A spindle's front bearing needs a cover that keeps grease in and metal powder out. One per machine, 20 a year.

Datum: the front face of the bearing sleeve.

- The sleeve's bore is 199.94 mm. The bearing's rollers and cage reach 191 mm across, right up to the face; the cup lies 11 mm back.
- The spindle has a ground land of 150 mm for 20 mm in front of the face. Then its 280 mm flange begins.
- The sleeve has four M6 threads on a 235 circle. Four threaded M20 holes in the spindle's flange line up with them and are the only way in for screws and key.
- Eight M12 screw heads, 18 mm across, stand on a 270 circle around the cap.
- The seal is a standard 150 x 180 x 12 lip seal.

The spindle turns at 200 r/min.

Twenty millimetres is all the length there is, and the seal takes twelve. The cap is 18 mm thick, which leaves 2 mm to the turning flange.

The seal sits in a 180 mm bore, pressed in from the bearing's side against a thin front wall. That wall comes down to 151 mm, half a millimetre off the spindle, so coarse powder meets a narrow gap before it meets the lip.

A spigot 4 mm long centres the cap in the sleeve. It is bored to 193 mm and so clears the rollers by 1 mm a side, and it ends 7 mm short of the cup. Outside, 251 mm just passes inside the M12 heads, whose inner edges lie on 252.

The four M6 screws are countersunk, since a raised head would touch the flange. Their heads, 13.4 mm across, pass through the M20 holes. All the working diameters are round, so the part is turned from a C45 ring, then drilled.

The model, in CadQuery:

```python
"""Front cap."""

import cadquery as cq

CLEAR = {3: 3.4, 4: 4.5, 5: 5.5, 6: 6.6, 8: 9, 10: 11, 12: 13.5, 16: 17.5, 20: 22}
SLIP = 0.04  # play of a spigot or a sliding fit

NOSE_CIRCLE = 235
FRONT_BEARING = (130, 200, 45, 34, 172, 191)
FRONT_SEAT_D = FRONT_BEARING[1] - 0.06

edge = 0.5
spigot = (FRONT_SEAT_D - SLIP) / 2
rim = 251 / 2

# The half section, as (radius, z), with its square outer corners chamfered.
section = [
    # outside
    (spigot - edge, -4),
    (spigot, -4 + edge),
    (spigot, 0),
    (rim - edge, 0),
    (rim, edge),
    (rim, 18 - edge),
    (rim - edge, 18),
    # bore
    (151 / 2 + edge, 18),
    (151 / 2, 18 - edge),
    (151 / 2, 14 + edge),
    (151 / 2 + edge, 14),
    (180 / 2, 14),
    (180 / 2, 1 + edge),
    (180 / 2 + edge, 1),
    (193 / 2, 1),
    (193 / 2, -4 + edge),
    (193 / 2 + edge, -4),
]

cap = cq.Workplane("XZ").polyline(section).close().revolve(360, (0, 0), (0, 1))

# Through holes for ISO 10642 screws.
cap = (
    cap.faces(">Z")
    .workplane(origin=(0, 0, 18))
    .polarArray(NOSE_CIRCLE / 2, 0, 360, 4)
    .cskHole(CLEAR[6], 2 * 1.12 * 6, 90)
)

result = cap
```
